- Holds one end of a cable trough out behind a machine column.
- Datum: the lower of two M5 threads, 24 apart in height, on the column's inner face; distances run backward and upward.
- Seat: a pocket 1.5 deep and 41 high, from 8.5 below the datum, open to the rear. It ends 10.5 ahead of the threads, with 4.5 mm corner radii.
- Trough: its flange seats 10 inboard of the seat's floor and takes two M4 screws 174 behind the datum, at heights 0 and 24. Its rear wall takes two M4 screws in a face 246 behind, at heights -3 and 9, 5 inboard of the seat's floor.
- Load: a hand's 50 N pressing down on the trough's free end, 442 mm inboard and 216 mm behind the screws.
- Room: a moving chain passes 17 mm inboard of the seat's floor.
- 150 are needed each year.

The hand's load mostly twists this part: 50 x 442 mm = 22 N m, with 50 x 216 mm = 11 N m of bending. A stock 40 x 10 mm bar of 6061 takes both. Torsion gives 22,100 / (0.28 x 40 x 10²) = 20 MPa, and bending 10,800 / (10 x 40² / 6) = 4 MPa. Nothing needs milling, so it is sawn to 252 mm, drilled and tapped in a jig.

At the seat the twist pulls on the upper screw, 32 mm above the bar's lower edge, with about 650 N. An M5 holds that by its preload. Should the screws loosen, the pocket is no safeguard. It is too shallow to stop the twist, and it has 0.5 mm of play above and below, so that the screws' 5.5 mm holes stop a tilt first, at 0.5 / 24 = 0.021, or 1.2 degrees. Both screws therefore need thread lock.

The bar ends 6 mm ahead of its screws, where the pocket's corner radii begin, so its sawn corners can stay square. At 10 mm thick it leaves about 7 mm to the passing chain.

The model, in CadQuery:

```python
"""Chain arm. Reaches back from the right column, past the carriage, and holds the trough.

The brief's datum lies at x = -54, z = 431, and the column's inner face at y = 401; -x runs backward, -y inboard and +z upward.
"""

import math
import cadquery as cq

PITCH = {2.5: 0.45, 3: 0.5, 4: 0.7, 5: 0.8, 6: 1, 8: 1.25}
CLEAR = {2.5: 2.9, 3: 3.4, 4: 4.5, 5: 5.5, 6: 6.6, 8: 9}
SHEET = 1.5
RAIL_Y = 401
TROUGH_X = (-301.5, -239.5)
TROUGH_SCREW_X = -228
TROUGH_REAR_SCREW_ZS = (428, 440)
CHAIN_ARM_X, CHAIN_ARM_Z, CHAIN_ARM_T = (TROUGH_X[0] + SHEET, -48), (423, 463), 10  # flat bar 40 x 10
CHAIN_ARM_SCREW_X = -54
CHAIN_ARM_SCREW_ZS = (431, 455)
REBATE_DEPTH = 1.5
CHAIN_ARM_Y = (RAIL_Y + REBATE_DEPTH - CHAIN_ARM_T, RAIL_Y + REBATE_DEPTH)


def middle(span):
    return (span[0] + span[1]) / 2


def tapped(d, depth):
    """A tapped hole along +x that ends in the drill's point; its pilot is drilled further."""
    pilot = round(d - PITCH[d], 2)
    end = depth + 2 * PITCH[d]
    tip = end + pilot / 2 / math.tan(math.radians(70))
    return (
        cq.Workplane("XY")
        .polyline([(0, 0), (0, d / 2), (depth, d / 2), (depth, pilot / 2), (end, pilot / 2), (tip, 0)])
        .close()
        .revolve(360, (0, 0), (1, 0))
    )


arm = (
    cq.Workplane("XY")
    .box(CHAIN_ARM_X[1] - CHAIN_ARM_X[0], CHAIN_ARM_T, CHAIN_ARM_Z[1] - CHAIN_ARM_Z[0])
    .translate((middle(CHAIN_ARM_X), middle(CHAIN_ARM_Y), middle(CHAIN_ARM_Z)))
)
for x, d in ((CHAIN_ARM_SCREW_X, CLEAR[5]), (TROUGH_SCREW_X, 4)):
    arm = (
        arm.faces("<Y")
        .workplane(origin=(0, 0, 0))
        .pushPoints([(x, z) for z in CHAIN_ARM_SCREW_ZS])
        .hole(d)
    )
for z in TROUGH_REAR_SCREW_ZS:
    arm = arm.cut(tapped(4, 10).translate((CHAIN_ARM_X[0], middle(CHAIN_ARM_Y), z)))

result = arm
```
